Wanted: a folding propeller blade for a rotor that turns clockwise, seen from above. Two of an aircraft's four rotors turn that way, with two blades each, so we need 600 a year.

The blade swings on a 5 mm steel sleeve, 19 mm from the rotor's axis. The hub's plates stand 7 mm apart there. Two 1 mm friction washers and a spring that needs 1.3 mm share that gap with the blade's root, and the plates are 14 mm wide. Neighbouring rotors' axes are 452 mm apart, and the discs must not meet.

A rotor lifts 12.8 N in hover and 25 N at most, and turns at up to 7,000 rpm. Power is short, so the blade should be efficient. It meets rain and grit, and users change blades in the field.

Hover power falls as the disc grows, so I go to a radius of 195 mm. Two neighbours then pass 62 mm apart. The ideal power for 12.8 N is 85 W.

At 600 a year, with a twisted and cambered surface, moulding is the natural process. Glass-filled nylon gives stiffness and survives knocks. The chord is widest near the root, about 35 mm, and narrows to 10 mm at the tip. The pitch falls from 15 to about 6 degrees, because the tip meets the air much faster. Thickness goes from 3.6 mm to 1.4 mm, and the edges stay at 0.9 mm or more so that they fill in the mould.

The root is a flat tongue, 14 mm wide and 3.7 mm thick, which is what the washers and spring leave. At 25 N a rotor, the lift bends the blade just outside the tongue with 12.5 × 97 = 1,210 N mm, some 70 MPa. At 7,000 rpm the 11 g of blade outside the tongue, centred 98 mm from the rotor's axis, also pull outward with some 580 N. On a section of 39 mm² that adds 15 MPa, so I reckon with 85 MPa, leaving aside that the pull also straightens the blade a little. That's its weak spot, to be tested for fatigue under both loads together.

The part in FreeCAD (millimetres):

```python
"""Blade CW."""

import FreeCAD as App
import Part
from FreeCAD import Vector

HUB_SLEEVE_D = 5
ROOT_T = 3.7
ROOT_W = 14
BLADE = [  # from the pivot, leading edge y and z, trailing edge y and z, thickness, edge thickness
    (12, 5, 0, -5, 0, 3, 1.4), (20, 6.5, 0.2, -7.5, -0.5, 3.5, 1.3), (28, 9, 1.2, -15, -3.4, 3.6, 1.1), (36, 11.5, 2.4, -20.5, -5.6, 3.5, 1),
    (46, 13.2, 3.2, -21.5, -6, 3.3, 0.9), (60, 14, 3.5, -20, -5.2, 3, 0.9), (78, 13.4, 3.5, -17.8, -3.9, 2.7, 0.9), (98, 12.2, 3.3, -15.4, -2.6, 2.4, 0.9),
    (118, 10.7, 3.1, -13, -1.4, 2.1, 0.9), (138, 9, 3, -10.7, -0.3, 1.9, 0.9), (156, 7.3, 3, -8.7, 0.7, 1.7, 0.9), (168, 5.6, 2.9, -7.5, 1.3, 1.5, 0.9), (176, 3, 2.8, -6.6, 1.7, 1.4, 0.9),
]


def camber(row, lift=0, edge=0):
    """An arc from the leading to the trailing edge, so far above the mean line."""
    s, lead_y, lead_z, trail_y, trail_z = row[:5]
    middle = Vector(s, 0.6 * lead_y + 0.4 * trail_y, 0.6 * lead_z + 0.4 * trail_z + 0.12 * abs(lead_z - trail_z) + 0.05 + lift)
    return Part.Arc(Vector(s, lead_y, lead_z + edge), middle, Vector(s, trail_y, trail_z + edge)).toShape()


def make_blade_ccw():
    sections = []
    for row in BLADE:
        top, under = camber(row, row[5] / 2, row[6] / 2), camber(row, -row[5] / 2, -row[6] / 2)
        trail = Part.makeLine(top.valueAt(top.LastParameter), under.valueAt(under.LastParameter))
        lead = Part.makeLine(under.valueAt(under.FirstParameter), top.valueAt(top.FirstParameter))
        sections.append(Part.Wire([top, trail, under, lead]))
    blade = Part.makeLoft(sections, True, True)

    # flat root between the hub plates
    r, z = ROOT_W / 2, -ROOT_T / 2
    round_end = Part.Arc(Vector(0, r, z), Vector(-r, 0, z), Vector(0, -r, z)).toShape()
    sides = Part.makePolygon([Vector(0, -r, z), Vector(20, -r, z), Vector(20, r, z), Vector(0, r, z)])
    root = Part.Face(Part.Wire([round_end] + sides.Edges)).extrude(Vector(0, 0, ROOT_T))

    sleeve = Part.makeCylinder(HUB_SLEEVE_D / 2 + 0.1, ROOT_T, Vector(0, 0, z))
    return blade.fuse(root).cut(sleeve).removeSplitter()


part = make_blade_ccw()

result = part.mirror(Vector(0, 0, 0), Vector(0, 1, 0))
Part.show(result)
```
